Under the deck of a portable press hangs a case of dies, and this rail carries its left side. Take the deck's underside as the datum for height and the machine's middle for width. The case is 280 mm wide, 175 deep and 60 high, weighs 10 kg and slides in from the front between two rails. It must not creep out while the machine is carried, nor slide through to the rear.

The floor is 73 mm below the datum. The press's left feet begin 161 mm from the middle. The deck is 4 mm mild steel and flat where the rail meets it. Reckon with jolts of five times the weight, so 250 N on this rail. It lives outdoors. We need 400 left-hand rails a year.

The rail is a shelf, a side guide and two end stops, so I fold all of it from one 4 mm mild steel blank: laser-cut, bent, welded to the deck and powder-coated.

The web stands 143 mm from the middle, which leaves the case 3 mm a side. It is 68 mm high, so 64 mm remain above the shelf and the rail stays 5 mm off the floor. Only the rear 104 mm reach the deck, for the weld; the front 70 mm are cut down to 33 mm and still guide the case.

If all 250 N sat on the shelf's free edge, 31 mm from the web's middle, the web would see 7,750 N·mm over 277 mm³, or 28 MPa.

At the rear a 26 mm tab turns up and stops the case. At the front a lip bent up by 10° rises about 2.5 mm. It checks creeping, but alone it won't hold in a hard jolt: at a friction of 0.3 the case climbs a 10° slope under half its weight, about 50 N, and a forward jolt brings 500 N. The 10 kg case could then shoot out.

So the lip has a 10 mm hole in the middle of its width, centred 9 mm in front of the shelf. An 8 × 75 mm headed pin, dropped in from the top and kept by a spring clip under the deck, bars the case's way. It passes right through the lip and ends 2 mm off the floor. With all 500 N at the middle of its 63 mm span it sees about 160 MPa. It stands 125 mm left of the middle, so a jolt also turns the case, but with 3 mm a side the case jams between the rails after about 2°.

I ask the deck's designer for a 9 mm hole straight above the lip's, 125 mm left of the middle and 21 mm behind the deck's front edge. Without it the pin can't go in, and only the lip holds the case.

The part in CadQuery (millimetres):

```python
"""Left rail. Carries the die case. side: 1 on the left, -1 on the right.

The origin is the rail's outer lower corner, at the front end of the shelf.
On the left, x runs toward the machine's middle, which is at x = 147; y runs
to the rear and z up, with the deck's underside at z = 68.
"""

import math

import cadquery as cq

SHEET, BEND_R = 4, 4
DECK_H = 77
RAIL_Z = 5
RAIL_W = 33
RAIL_L = 174
RAIL_H = 33
HANGER_L, TAB_W, TAB_H, TAB_OUT = 104, 17, 26, 2
LIP_W, LIP_L, LIP_ANGLE = 22, 16, 10
PIN_HOLE, PIN_OUT = 10, 9  # for the 8 mm pin that bars the case's way


def angle_section(plane, wide, high, t, r):
    """A bent angle with its outer corner at the origin."""
    return (
        cq.Workplane(plane)
        .moveTo(r + t, 0)
        .lineTo(wide, 0)
        .lineTo(wide, t)
        .lineTo(t + r, t)
        .tangentArcPoint((-r, r))
        .lineTo(t, high)
        .lineTo(0, high)
        .lineTo(0, r + t)
        .tangentArcPoint((r + t, -(r + t)))
        .close()
    )


side = 1

hang = DECK_H - SHEET - RAIL_Z
rail = angle_section("XZ", RAIL_W, hang, SHEET, BEND_R).extrude(-RAIL_L)

notch = (
    cq.Workplane("YZ", origin=(0, 0, hang))
    .rect(2 * (RAIL_L - HANGER_L), 2 * (hang - RAIL_H))
    .extrude(SHEET)
    .edges("|X")
    .fillet(SHEET)
)

tab_plane = cq.Plane((RAIL_W, RAIL_L + TAB_OUT + BEND_R + SHEET, 0), (0, -1, 0), (-1, 0, 0))
tab = angle_section(tab_plane, 2 * (BEND_R + SHEET), TAB_H, SHEET, BEND_R).extrude(TAB_W)

# run and rise of the lip's bend, per unit of radius
run = math.sin(math.radians(LIP_ANGLE))
rise = 1 - math.cos(math.radians(LIP_ANGLE))
lip = (
    cq.Workplane(cq.Plane((RAIL_W, 0, 0), (0, -1, 0), (-1, 0, 0)))
    .moveTo(0, 0)
    .lineTo(TAB_OUT, 0)
    .tangentArcPoint(((BEND_R + SHEET) * run, (BEND_R + SHEET) * rise))
    .polarLine(LIP_L - TAB_OUT, LIP_ANGLE)
    .polarLine(SHEET, LIP_ANGLE + 90)
    .polarLine(LIP_L - TAB_OUT, LIP_ANGLE + 180)
    .tangentArcPoint((-BEND_R * run, -BEND_R * rise))
    .lineTo(0, SHEET)
    .close()
    .extrude(LIP_W)
)

# laser-cut before the bend, so it lies square to the lip; the pin stands upright in it
pin_hole = (
    cq.Workplane(cq.Plane((RAIL_W - LIP_W / 2, -PIN_OUT, SHEET), (1, 0, 0), (0, run, 1 - rise)))
    .circle(PIN_HOLE / 2)
    .extrude(SHEET, both=True)
)

body = rail.cut(notch).union(tab).union(lip).cut(pin_hole)

result = body if side > 0 else body.mirror("YZ")
```
